We need the middle section of a mini servo housing, which locates the drive. X runs from the cable end, Y from mid-width, Z from the base.
- Covers: 28 x 13.2 mm, meeting it at Z 6.3 and Z 20. Four 1.4 mm screws pass through, 1.6 mm inside the outer faces.
- Motor, from below: X 20.9, front face Z 17.1, 12 mm round, 10 over flats, nose 4.
- Potentiometer, from below: X 6.8, face Z 16.6, 9.5 mm body, 3 mm bush; plate top Z 14.2, 1.4 mm screws at X 11.8, Y ±4.
- Board: X 2 to 14.4, 10.9 wide, 0.8 thick, underside Z 6.8.
- Steel pins: 1 mm at X 19.2, Y -2.83, foot Z 17.1; 1.5 mm at X 13.8, foot Z 15.9.
- Gear undersides: Z 18.45, 18.6 and, on the output axis, 19.7, taking 45 N down. Wheels reach 10.6 mm across; the 1.5 mm pin's lowest passes beneath the output's.

Volume: 200,000 a year.

All shaft positions depend on this part, so I make it one ABS injection moulding with a 1 mm deck between motor and gears.

Moulded sizes scatter, so the press fits must yield. Four round ribs, 5 mm long, grip the motor's flats, up to 0.04 mm tight a side. Each pin seat has three flats that bear on the pin; the seats are 1.3 and 2.65 mm deep.

The output's thrust lands on a horseshoe boss round the potentiometer's bush, 0.05 mm under the gear. It is open over 120°, where the neighbouring wheel passes. About 10.7 mm² remains: 45 / 10.7 = 4 MPa.

The potentiometer's screws bite in two posts tied to the side walls. Below, ribs, corner posts and two shoulders locate the board, with a sloped lead-in.

Both seams are stepped 0.5 mm to keep dust out. The outside leans in by 0.6° from the lower seam for release. The screw holes are narrowest at Z 17 and open toward both ends, so core pins can meet there.

The model, in build123d:

```python
"""Middle case."""

import math
from collections import namedtuple
from build123d import *

CASE_L = 28
CASE_W = 13.2
LOWER_SEAM, UPPER_SEAM = 6.3, 20
CORNER_R = 0.7
DRAFT = 0.6
WALL = 1.05
STEP_W, STEP_H, STEP_PLAY = 0.5, 0.5, 0.05  # both seams are stepped
LEAD_IN, INSIDE_R = 0.2, 0.25
SCREW_INSET = 1.6
SCREW_CLEAR_D = 1.5
SCREW_PILOT_D = 1.1
POST_R = 1.9
OUTPUT_X, CENTRE_X = 6.8, 13.8
MOTOR_X = 20.9
END_PLAY = 0.05
FIRST_PIN_D, FIRST_PIN_L = 1, 8
CENTRE_PIN_D, CENTRE_PIN_L, CENTRE_PIN_FOOT = 1.5, 14, 15.9
PRESS, SLIP = 0.04, 0.02  # interference and clearance of steel parts in their moulded seats
DECK_UNDER, DECK_TOP, DECK_BOSS_TOP = 17.1, 18.1, 18.4
RIM = 1.2  # wall round the gear well
THRUST_OPEN = 120  # degrees over which the boss under the third gear is open for the second wheel
Stage = namedtuple("Stage", "module pinion wheel pinion_tip wheel_tip clearance thick backlash z face")
STAGES = [
    Stage(0.2, 10, 23, 1.3, 0.7, 0.3, 0.4, 0.04, 19.7, 0.8),
    Stage(0.2, 10, 51, 1.3, 0.65, 0.4, 0.45, 0.06, 18.6, 0.8),
    Stage(0.35, 11, 29, 1.17, 0.65, 0.35, 0.2, 0.07, 19.7, 1),
    Stage(0.5, 8, 20, 1.13, 0.65, 0.3, 0.2, 0.08, 21, 1.9),
    Stage(0.5, 8, 20, 1.13, 0.65, 0.3, 0.2, 0.08, 23.2, 4.3),
]
TIP_PLAY = 0.2  # round the third wheel
MOTOR_D = 12
MOTOR_FLATS = 10
MOTOR_NOSE_D = 4
MOTOR_ROOM, MOTOR_WALL_H = 0.15, 2.4
CRUSH_RIB_R, CRUSH_RIB_L, CRUSH_RIB_RAMP, CRUSH_RIB_PITCH = 0.7, 5, 1.5, 4.6
POT_H = 3.6
POT_FACE = 16.6
POT_PLATE_T = 1.2
POT_BUSH_D = 3
POT_SHAFT_D = 2
POT_SCREW_X = 5
POT_SCREW_Y = 4
POT_POST_D = 3
POT_PILOT_DEPTH = 3.3
BOARD_X1 = 14.4
BOARD_W = 10.9
BOARD_T = 0.8
BOARD_PLAY = 0.1
BOARD_LEAD_IN = 0.3
BOARD_Z = LOWER_SEAM + STEP_H
RIB_T, RIB_Y, RIB_XS = 1.2, 4.9, (5.2, 14.1)
SCREWS = [(x, y * (CASE_W / 2 - SCREW_INSET)) for x in (SCREW_INSET, CASE_L - SCREW_INSET) for y in (-1, 1)]
POT_SCREWS = [(OUTPUT_X + POT_SCREW_X, side * POT_SCREW_Y) for side in (-1, 1)]
POT_BACK = POT_FACE - POT_H
SCREW_WAIST = UPPER_SEAM - 3  # high, where the walls have leant in furthest
ON_BASE = (Align.CENTER, Align.CENTER, Align.MIN)
HANGING = (Align.CENTER, Align.CENTER, Align.MAX)


def centres(stage):
    return stage.module * (stage.pinion + stage.wheel) / 2


Teeth = namedtuple("Teeth", "module count tip depth clearance thick backlash")


def pinion_of(stage):
    return Teeth(stage.module, stage.pinion, stage.module * (stage.pinion / 2 + stage.pinion_tip), stage.module * (stage.pinion_tip + stage.wheel_tip), stage.clearance, stage.thick, stage.backlash)


def wheel_of(stage):
    return pinion_of(stage)._replace(count=stage.wheel, tip=stage.module * (stage.wheel / 2 + stage.wheel_tip), thick=-stage.thick)


def polar(radius, degrees):
    return radius * math.cos(math.radians(degrees)), radius * math.sin(math.radians(degrees))


def wheel_top(k):
    return STAGES[k].z + STAGES[k].face


_span = MOTOR_X - CENTRE_X
_along = (centres(STAGES[1]) ** 2 - centres(STAGES[0]) ** 2 + _span**2) / (2 * _span)
FIRST_AT = (CENTRE_X + _along, -math.sqrt(centres(STAGES[1]) ** 2 - _along**2))
OUTPUT_AT, CENTRE_AT, MOTOR_AT = (OUTPUT_X, 0), (CENTRE_X, 0), (MOTOR_X, 0)
Pin = namedtuple("Pin", "at d length foot")
FIRST_PIN = Pin(FIRST_AT, FIRST_PIN_D, FIRST_PIN_L, DECK_UNDER)
CENTRE_PIN = Pin(CENTRE_AT, CENTRE_PIN_D, CENTRE_PIN_L, CENTRE_PIN_FOOT)


def level(z):
    return Plane.XY.offset(z)


def case_outline(z, length=CASE_L, radius=CORNER_R):
    with BuildSketch(level(z)) as outline:
        with Locations((CASE_L / 2, 0)):
            RectangleRounded(length, CASE_W, radius)
    return outline.sketch


def corner_patches(z, radius):
    """The four corners of the case, each out to a radius round its screw."""
    with BuildSketch(level(z)) as patches:
        with Locations([(x + math.copysign(SCREW_INSET, x - CASE_L / 2), y + math.copysign(SCREW_INSET, y)) for x, y in SCREWS]):
            RectangleRounded(2 * (SCREW_INSET + radius), 2 * (SCREW_INSET + radius), radius)
    return patches.sketch


def drafted(sketch, to, angle=DRAFT):
    """A level sketch extruded to the height `to`, its sides leaning in by the draft."""
    start = sketch.vertices()[0].Z
    along = (0, 0, math.copysign(1, to - start))
    with BuildPart() as body:
        extrude(sketch, amount=abs(to - start), dir=along)
        draft([f for f in body.faces() if abs(f.normal_at().Z) < 0.5], Plane((0, 0, start), z_dir=along), angle)
    return body.part


def hollow(mouth, floor, post=POST_R):
    """The inside of the case from its mouth to its floor, between the walls and the four screw posts."""
    with BuildSketch(level(mouth)) as room:
        with Locations((CASE_L / 2, 0)):
            Rectangle(CASE_L - 2 * WALL, CASE_W - 2 * WALL)
        add(corner_patches(0, post), mode=Mode.SUBTRACT)
        fillet([v for v in room.vertices() if abs(v.Y) > CASE_W / 2 - WALL - 0.01 or abs(v.X - CASE_L / 2) > CASE_L / 2 - WALL - 0.01], 1.5 * INSIDE_R)
    with BuildPart() as body:
        add(drafted(room.sketch, floor))
        fillet(body.edges().group_by(Axis.Z)[-1 if floor > mouth else 0], INSIDE_R)
    return body.part


def seam_step(z, play=0.0):
    """The step of a seam, between the screw posts: the rebate, or with play the lip that enters it."""
    with BuildPart() as step:
        with Locations((CASE_L / 2, 0, z)):
            Box(CASE_L - 2 * (STEP_W + play), CASE_W - 2 * (STEP_W + play), STEP_H - 2 * play, align=ON_BASE)
        if play:
            chamfer(step.edges().group_by(Axis.Z)[-1], LEAD_IN)
            with Locations((CASE_L / 2, 0, z)):
                Box(CASE_L - 2 * WALL, CASE_W - 2 * WALL, STEP_H, align=ON_BASE, mode=Mode.SUBTRACT)
        extrude(corner_patches(z, POST_R + 0.1 + play), amount=STEP_H, mode=Mode.SUBTRACT)
    return step.part


def screw_ways(waist, mouth):
    """The four clearance holes, opening by the draft from the height `waist` to `mouth`."""
    with BuildSketch(level(waist)) as holes:
        with Locations(SCREWS):
            Circle(SCREW_CLEAR_D / 2)
    return [drafted(hole, mouth, -DRAFT) for hole in holes.sketch.faces()]


def motor_outline(z, play=0.0, x=0.0):
    with BuildSketch(level(z)) as outline:
        with Locations((x, 0)):
            Circle(MOTOR_D / 2 + play)
            Rectangle(2 * MOTOR_D, MOTOR_FLATS + 2 * play, mode=Mode.INTERSECT)
    return outline.sketch


def sector(z, inner, outer, start, end, x=0.0):
    with BuildSketch(level(z).shift_origin((x, 0, z))) as patch:
        with BuildLine():
            for radius in (inner, outer):
                CenterArc((0, 0), radius, start, end - start)
            for angle in (start, end):
                Line(polar(inner, angle), polar(outer, angle))
        make_face()
    return patch.sketch


def seat(diameter, depth, lead_in=LEAD_IN):
    """A blind hole from z = 0 down, with its lead-in: the tool to cut it with."""
    with BuildPart() as tool:
        Cylinder(diameter / 2, depth, align=HANGING)
        Cone(diameter / 2, diameter / 2 + lead_in, lead_in, align=HANGING)
    return tool.part


def pin_seat(diameter, depth):
    """A seat whose three flats are tight on a pin. They yield to the moulding's scatter, where a round hole would crack or be loose."""
    with BuildPart() as tool:
        with BuildSketch():
            Circle((diameter + SLIP) / 2)
            RegularPolygon((diameter - PRESS) / 2, 3, major_radius=False, mode=Mode.INTERSECT)
        extrude(amount=-depth)
        Cone((diameter - 2 * PRESS) / 2, (diameter + LEAD_IN) / 2, LEAD_IN / 2 + PRESS, align=HANGING)
    return tool.part


def board_ribs(z, to, xs=RIB_XS):
    with BuildSketch(level(z)) as ribs:
        with Locations([(x, side * (RIB_Y + WALL / 2)) for x in xs for side in (-1, 1)]):
            Rectangle(RIB_T, WALL)
    return [drafted(rib, to) for rib in ribs.sketch.faces()]


def middle_case_skin():
    return drafted(case_outline(LOWER_SEAM), UPPER_SEAM)


def crush_rib():
    """A round rib that hangs from z = 0: drafted, and ramped at its free end."""
    with BuildPart() as rib:
        end_r = CRUSH_RIB_R - CRUSH_RIB_L * math.tan(math.radians(DRAFT))
        Cone(end_r, CRUSH_RIB_R, CRUSH_RIB_L, align=HANGING)
        with Locations((0, 0, -CRUSH_RIB_L)):
            Cone(INSIDE_R / 2, end_r, CRUSH_RIB_RAMP, align=HANGING)
    return rib.part


wall_foot, post_foot, board_top = DECK_UNDER - MOTOR_WALL_H, POT_BACK + POT_PLATE_T, BOARD_Z + BOARD_T
with BuildPart() as case:
    add(middle_case_skin())
    # Everything below lies inside
    add(seam_step(LOWER_SEAM), mode=Mode.SUBTRACT)
    add(hollow(LOWER_SEAM, DECK_UNDER), mode=Mode.SUBTRACT)
    # The motor's seat: a curved wall that carries the centre pin's boss, and four crush ribs that grip the flats
    with BuildSketch(level(DECK_UNDER), mode=Mode.PRIVATE) as motor_wall:
        with Locations(MOTOR_AT):
            Circle(MOTOR_D / 2 + WALL)
            Circle(MOTOR_D / 2 - WALL, mode=Mode.SUBTRACT)
            Rectangle(MOTOR_D, CASE_W - WALL, align=(Align.MAX, Align.CENTER), mode=Mode.INTERSECT)
            Rectangle(CRUSH_RIB_PITCH, CASE_W, mode=Mode.SUBTRACT)
    add(drafted(motor_wall.sketch, wall_foot))
    with Locations((*CENTRE_AT, wall_foot)):
        Cone(CENTRE_PIN_D / 2 + WALL - 0.1, CENTRE_PIN_D / 2 + WALL, MOTOR_WALL_H, align=ON_BASE)
    add(drafted(motor_outline(LOWER_SEAM, MOTOR_ROOM, MOTOR_X), DECK_UNDER), mode=Mode.SUBTRACT)
    with Locations((*MOTOR_AT, DECK_UNDER)):
        with GridLocations(CRUSH_RIB_PITCH, MOTOR_FLATS + 2 * (CRUSH_RIB_R - PRESS), 2, 2):
            add(crush_rib())
    # The potentiometer's seat and its two screw posts, each tied to the wall
    with Locations((*OUTPUT_AT, POT_FACE)):
        Cylinder(POT_BUSH_D / 2 + RIB_T, DECK_UNDER - POT_FACE, align=ON_BASE)
    with BuildSketch(level(DECK_UNDER), mode=Mode.PRIVATE) as posts:
        with Locations(POT_SCREWS):
            Circle(POT_POST_D / 2)
        with Locations([(x, math.copysign(CASE_W / 2 - WALL - 0.3, y)) for x, y in POT_SCREWS]):
            Rectangle(POT_POST_D - STEP_W, RIB_T)
    add([drafted(post, post_foot) for post in posts.sketch.faces()])
    with Locations([Location((x, y, post_foot), (180, 0, 0)) for x, y in POT_SCREWS]):
        add(seat(SCREW_PILOT_D, POT_PILOT_DEPTH), mode=Mode.SUBTRACT)
    # The board drops between the walls onto four ribs, with the corner posts at one end and two shoulders at the other
    add(board_ribs(DECK_UNDER + 0.2, board_top))
    add(board_ribs(DECK_UNDER + 0.2, BOARD_Z, [BOARD_X1 + RIB_T / 2]))
    with BuildSketch(level(BOARD_Z), mode=Mode.PRIVATE) as mouth:
        with Locations((BOARD_X1 + BOARD_PLAY + BOARD_LEAD_IN, 0)):
            Rectangle(BOARD_X1 - SCREW_INSET - POST_R, BOARD_W + 2 * (BOARD_PLAY + BOARD_LEAD_IN), align=(Align.MAX, Align.CENTER))
    add(drafted(mouth.sketch, BOARD_Z + 1.25 * BOARD_LEAD_IN, 45), mode=Mode.SUBTRACT)
    # Gear well, widened for the third wheel
    with BuildSketch(level(UPPER_SEAM)):
        with Locations((CASE_L / 2, 0)):
            Rectangle(CASE_L - 2 * RIM, CASE_W - 2 * RIM)
        add(corner_patches(0, POST_R), mode=Mode.SUBTRACT)
    extrude(amount=DECK_TOP - UPPER_SEAM, mode=Mode.SUBTRACT)
    fillet(case.edges(Select.LAST).group_by(Axis.Z)[0], INSIDE_R)
    with Locations((*OUTPUT_AT, wheel_top(1))):
        Cylinder(wheel_of(STAGES[2]).tip + TIP_PLAY, UPPER_SEAM - wheel_top(1), align=ON_BASE, mode=Mode.SUBTRACT)
    add(seam_step(UPPER_SEAM, STEP_PLAY))
    # Bosses on the deck, whose tops the gears run on. Both pins are pressed in; the first goes right through, down to the motor's face
    for pin, top in ((FIRST_PIN, DECK_BOSS_TOP), (CENTRE_PIN, STAGES[1].z - END_PLAY)):
        with Locations((*pin.at, DECK_TOP)):
            Cylinder(pin.d / 2 + WALL, top - DECK_TOP, align=ON_BASE)
        with Locations((*pin.at, top)):
            add(pin_seat(pin.d, top - pin.foot), mode=Mode.SUBTRACT)
    # The horseshoe round the potentiometer's bush takes the output's thrust, through the third gear
    with Locations((*OUTPUT_AT, DECK_TOP)):
        Cylinder(POT_BUSH_D / 2 + RIB_T, DECK_BOSS_TOP - DECK_TOP, align=ON_BASE)
    horseshoe = sector(DECK_TOP, POT_SHAFT_D / 2, POT_BUSH_D / 2 + RIB_T, THRUST_OPEN / 2, 360 - THRUST_OPEN / 2, OUTPUT_X)
    extrude(horseshoe, amount=STAGES[2].z - END_PLAY - DECK_TOP, dir=(0, 0, 1))
    for at, z, d in ((OUTPUT_AT, POT_FACE, POT_BUSH_D - PRESS), (MOTOR_AT, DECK_UNDER, MOTOR_NOSE_D + SLIP)):
        with Locations(Location((*at, z), (180, 0, 0))):
            add(seat(d, STAGES[2].z - z), mode=Mode.SUBTRACT)
    for seam in (LOWER_SEAM, UPPER_SEAM):
        add(screw_ways(SCREW_WAIST, seam), mode=Mode.SUBTRACT)

result = case.part
```
